- Protects a servo's lead where it leaves the case, so that tugging and bending do not reach the solder joints.
- Lead: three cores side by side, each 1.2 mm in diameter. The part is threaded on before soldering.
- Datum: outside of the end wall. The wall is 1.2 mm thick, with an opening 5.4 mm wide and 2.2 mm high.
- The case's seam crosses the opening, so the part is laid in and the cover closes on it.
- Inside, a circuit board begins 2.25 mm from the datum.
- The case's underside is 2.7 mm below the opening's centre, and nothing may hang lower.
- Handled by the lead, bent often, up to 50 °C.
- 200,000 a year.

The lead needs a soft exit and a firm grip, and one elastomer moulding gives both.

A neck 5.4 × 2.7 mm sits in the 2.2 mm opening. Closing the cover squeezes it by 0.5 mm. The slot there has about 0.2 mm of slack over the cores, so the rest of the squeeze grips them. Outside, a collar 7.4 × 4.6 mm stops the part from being pushed in. Inside, a flange 7.2 × 3.2 mm stops it from being pulled out, and it ends 0.25 mm short of the board.

The tail reaches 5.8 mm from the wall and tapers from 6.6 × 3.7 mm to 4.8 × 2.4 mm, so it grows more flexible toward the tip and the lead bends in a curve.

The slot is 3.7 × 1.3 mm at the tip and widens inward by 0.6° a side, so that the side core pulls out. How hard a tug it holds is to be tested.

CAD program (CadQuery, mm):

```python
"""Strain relief. Its origin lies on the outside of the case's end wall, and the lead leaves along -x."""

import math
import cadquery as cq

DRAFT = 0.6
END_WALL = 1.2
RELIEF_COLLAR, RELIEF_COLLAR_L, RELIEF_R = (7.4, 4.6), 1.2, 0.5
RELIEF_ROOT, RELIEF_TIP, RELIEF_L = (6.6, 3.7), (4.8, 2.4), 5.8
RELIEF_NECK, RELIEF_FLANGE, RELIEF_FLANGE_L = (5.4, 2.7), (7.2, 3.2), 0.8
WIRE_D = 1.2
LEAD_PLAY = 0.1  # to thread the strain relief on


def rounded(section):
    """A section of the strain relief with its corners rounded."""
    return cq.Sketch().rect(*section).vertices().fillet(RELIEF_R).reset()


def lead_slot(length):
    """The way of the three cores through the strain relief, narrowest at its tip."""
    more = LEAD_PLAY + 2 * length * math.tan(math.radians(DRAFT))
    return (
        cq.Workplane("YZ", origin=(-RELIEF_L, 0, 0))
        .slot2D(3 * WIRE_D + LEAD_PLAY, WIRE_D + LEAD_PLAY)
        .workplane(offset=length)
        .slot2D(3 * WIRE_D + more, WIRE_D + more)
        .loft(ruled=True)
    )


relief = (
    cq.Workplane("YZ", origin=(-RELIEF_L, 0, 0))
    .placeSketch(
        rounded(RELIEF_TIP),
        rounded(RELIEF_ROOT).moved(cq.Location((0, 0, RELIEF_L - RELIEF_COLLAR_L))),
    )
    .loft()
)
for x, section, length in (
    (-RELIEF_COLLAR_L, RELIEF_COLLAR, RELIEF_COLLAR_L),
    (0, RELIEF_NECK, END_WALL),
    (END_WALL, RELIEF_FLANGE, RELIEF_FLANGE_L),
):
    relief = relief.union(
        cq.Workplane("YZ", origin=(x, 0, 0)).placeSketch(rounded(section)).extrude(length)
    )
relief = relief.cut(lead_slot(RELIEF_L + END_WALL + RELIEF_FLANGE_L))

result = relief
```
